- Job: a foot under the front of a serving robot that catches it when it tips forward. It never touches the floor in normal running.
- It sits under a flat 3 mm steel plate whose underside is 20 mm above the floor. The plate has a 6.6 mm hole; above it stands a 12 mm pillar with an M6 thread, 15 mm deep.
- The robot tips about castors that touch the floor 52 mm behind the hole's axis while they trail. Past 12 degrees it falls, so the foot must ground by 10.5 degrees.
- After the robot has backed, the castors have swung round and touch 22 mm behind the axis. Their wheels are 60 mm across. The loaded robot's weight lies 123 mm behind the trailing castors' contact.
- At least 8 mm of air to the floor when level.
- Load: up to 750 N when tipped with a guest leaning on the tray, on hard tile, sometimes while still rolling.
- Floors are mopped daily.
- 900 a year, three to a robot: one in the middle of the front, for which the distances above hold, and one at each front corner, where the cover stands 14 mm from the hole's axis.

The gap to the floor settles the height. The middle foot is 12 mm tall and leaves 8 mm of air. Its flat end reaches 16 mm ahead of the axis, so it grounds at little more than atan(8 / 68) = 6.7 degrees, inside the 10.5 allowed.

That holds only while the castors trail. After backing, the flat end reaches just 38 mm ahead of their contact, and this settles the width: 40 mm, with a flat end 32 mm across. The robot turns about their axle, 30 mm up, so the foot grounds where 22 cos a + 38 sin a = 30, at 13 degrees. The robot falls past atan(153 / 123 x tan 12) = 15 degrees, so the foot catches it with nearly 2 degrees to spare. A foot 24 mm across and 10 mm tall, with a flat end 16 mm across, would ground where 20 cos a + 30 sin a = 30, at 23 degrees, which is 8 degrees too late. The corner feet have this smaller size, as a wider one would hit the cover. The model below is the middle foot; the same function builds a corner foot from CORNER_SKID.

Both sizes are turned from 6061 bar, 40 and 24 mm across, which doesn't rust on wet floors. The lower edge has a 4 mm chamfer, so that it rides over a tile edge while the robot still rolls.

One M6 button-head screw goes up through foot and plate into the pillar. A 12 mm counterbore, 8 mm deep in the middle foot and 6 mm in the corner feet, sinks the 3.3 mm head 4.7 and 2.7 mm inside the end face, so the screw never scrapes. The web left above it is 4 mm thick; with the 3 mm plate, an M6 x 16 screw still has 9 mm of thread.

The end face is a ring from 12 to 32 mm across on the middle foot, and from 12 to 16 mm on the corner feet. When tipped, the robot stands on this ring's outer edge, which will flatten a little under 750 N.

The part in CadQuery (millimetres):

```python
"""Nose skid, the middle foot. Z = 0 is its top face, against the plate's underside; it reaches down to Z = -12, and the floor is at Z = -20."""

import cadquery as cq

FLOOR_Z = 20  # height of the plate's underside above the floor
MIDDLE_SKID, CORNER_SKID = (40, 8), (24, 10)  # outer diameter, air under the end face; the middle one must catch the robot with its castors swung forward
SKID_LEAD, SKID_BORE, SKID_WEB = 4, 12, 4  # chamfer, counterbore's diameter, web above the screw's head
M6 = 6.6


def nose_skid(diameter, air):
    height = FLOOR_Z - air
    return (
        cq.Workplane("XY")
        .circle(diameter / 2)
        .extrude(-height)
        .faces("<Z")
        .chamfer(SKID_LEAD)
        .faces("<Z")
        .workplane(origin=(0, 0, 0))
        .cboreHole(M6, SKID_BORE, height - SKID_WEB)
    )


result = nose_skid(*MIDDLE_SKID)  # CORNER_SKID gives a corner foot
```
